Job: carry one propeller of a small quadcopter and turn it from a gear at the other end. Heights are from the lower end of the gear's hub.

- Gear: acetal, hub from 0 to 4.9 mm, bore 2.40 mm, must not slip.
- Two sintered bushes, 2.5 mm bore, at 5.1 to 8.1 and 23.1 to 26.1.
- Propeller: its sleeve starts at 26.3. The socket is 2.52 mm round and 2.16 mm across two flats, and ends at 31.7. Its mouth flares to 2.86 mm, which clears the round shaft up to 26.6.
- An M1.2 x 4 screw comes down through the propeller from a seat at 32.8.
- Shaft and gear go in together from below, through both bushes.
- Torque 2.5 mN m in hover, 4.1 at full throttle and 7,650 rpm.
- Blade strikes and 1 m falls; dry air, indoors and out.

The product needs 400,000 a year.

Because the shaft is pushed up through both bushes, nothing above the gear may exceed its running diameter. I take 2.46 mm, which leaves 0.04 mm in the bushes, and set the two flats inside it, 2.1 mm across over the top 5.3 mm.

It is 32 mm long, with a chamfer at each end to find the bores. At 400,000 a year it is headed from steel wire, with the flats formed in the die, a knurl rolled on the foot for the gear, and nickel plating against rust. Turning each one and milling its flats would cost more. A plain foot would hold the gear by friction alone, which fades as the acetal creeps. The knurl has 24 straight ridges, from 0.5 to 4.5 mm above the shaft's lower end and 2.46 mm over their crests. Rolling raises the crests by about 0.03 mm, so the foot is headed to 2.40 mm, up to 0.2 mm above the knurl; on a 2.46 mm foot they would stand at about 2.52 mm, with twice the interference. As it is, the knurl bites into the gear's 2.40 mm bore with 0.06 mm of interference, or 2.5%; much more could split the acetal hub. It stays out of the lower bush, which begins 5.4 mm above that end.

The upper end is tapped M1.2, 3.5 mm deep; the screw enters 2.9 mm. Between thread and flat only 0.45 mm of steel is left. The working torque is nothing to it, about 2 MPa on a solid section. A hard blade strike would bend the shaft lower down, where the flats begin just above the upper bush.

The part in build123d (millimetres):

```python
"""Rotor shaft, knurled at its foot for the gear, with two flats at its top for the propeller. z = 0 is the shaft's lower end, 0.3 mm below that of the gear's hub."""

import math
from build123d import *

FINE_DRAFT = 0.6
SHAFT_D = 2.46
SHAFT_L = 32
SHAFT_FLATS = 2.1
FLATS_L = 5.3
FOOT_D = 2.4  # the knurl's crests rise from this to SHAFT_D
FOOT_L = 4.7
KNURL_Z = (0.5, 4.5)
KNURL_RIDGES = 24
RIDGE_R = 0.06
SHAFT_PROFILE = [(0, 0), (FOOT_D / 2 - 0.3, 0), (FOOT_D / 2, 0.3), (FOOT_D / 2, FOOT_L), (SHAFT_D / 2, FOOT_L), (SHAFT_D / 2, SHAFT_L - 0.3), (SHAFT_D / 2 - 0.3, SHAFT_L), (0, SHAFT_L)]
PROP_SCREW_D = 1.2
PROP_TAP_DRILL = 0.95
PROP_TAP_DEPTH = 3.5
PROP_DRILL_DEPTH = 4.4


def tan(angle):
    return math.tan(math.radians(angle))


def block(outline, z0, z1, lean=0, at=None, inside=0):
    """A drafted prism. The outline holds at height at; going up, each side leans in by its lean; inside moves all sides in."""
    leans = lean if isinstance(lean, list) else [lean] * len(outline)
    sides = list(zip(outline, outline[1:] + outline[:1]))
    turn = math.copysign(1, sum(a[0] * b[1] - a[1] * b[0] for a, b in sides))
    inward = [Vector(turn * (a[1] - b[1]), turn * (b[0] - a[0])).normalized() for a, b in sides]

    def level(z):
        by = [(z - (z0 if at is None else at)) * tan(a) + inside * math.hypot(1, tan(a)) for a in leans]
        corners = []
        for k, (x, y) in enumerate(outline):
            m, n = inward[k - 1], inward[k]
            sine = m.cross(n).Z
            corners.append((x + (by[k - 1] * n.Y - by[k] * m.Y) / sine, y + (by[k] * m.X - by[k - 1] * n.X) / sine, z))
        return corners

    low, high = level(z0), level(z1)
    walls = [[low[k - 1], low[k], high[k], high[k - 1]] for k in range(len(outline))]
    return Solid(Shell([Face(Wire.make_polygon(corners)) for corners in (low, high, *walls)]))


def rib(xs, ys, root, tip, draft=FINE_DRAFT):
    """A box that has its size at height tip and thickens toward height root."""
    outline = [(xs[0], ys[0]), (xs[1], ys[0]), (xs[1], ys[1]), (xs[0], ys[1])]
    return block(outline, min(root, tip), max(root, tip), draft if tip > root else -draft, at=tip)


def both_sides(shape):
    return [shape, shape.mirror(Plane.XZ)]


with BuildPart() as shaft:
    with BuildSketch(Plane.XZ):
        Polygon(*SHAFT_PROFILE, align=None)
    revolve(axis=Axis.Z)
    with BuildSketch(Plane.XY.offset(KNURL_Z[0])):  # straight knurl in the gear's hub
        with PolarLocations(SHAFT_D / 2 - RIDGE_R, KNURL_RIDGES, 180 / KNURL_RIDGES):
            Circle(RIDGE_R)
    extrude(amount=KNURL_Z[1] - KNURL_Z[0])
    add(both_sides(rib((-SHAFT_D, SHAFT_D), (SHAFT_FLATS / 2, SHAFT_D), SHAFT_L - FLATS_L, SHAFT_L, 0)), mode=Mode.SUBTRACT)
    with Locations((0, 0, SHAFT_L)):
        CounterBoreHole(PROP_TAP_DRILL / 2, PROP_SCREW_D / 2, PROP_TAP_DEPTH, PROP_DRILL_DEPTH)

result = shaft.part
```
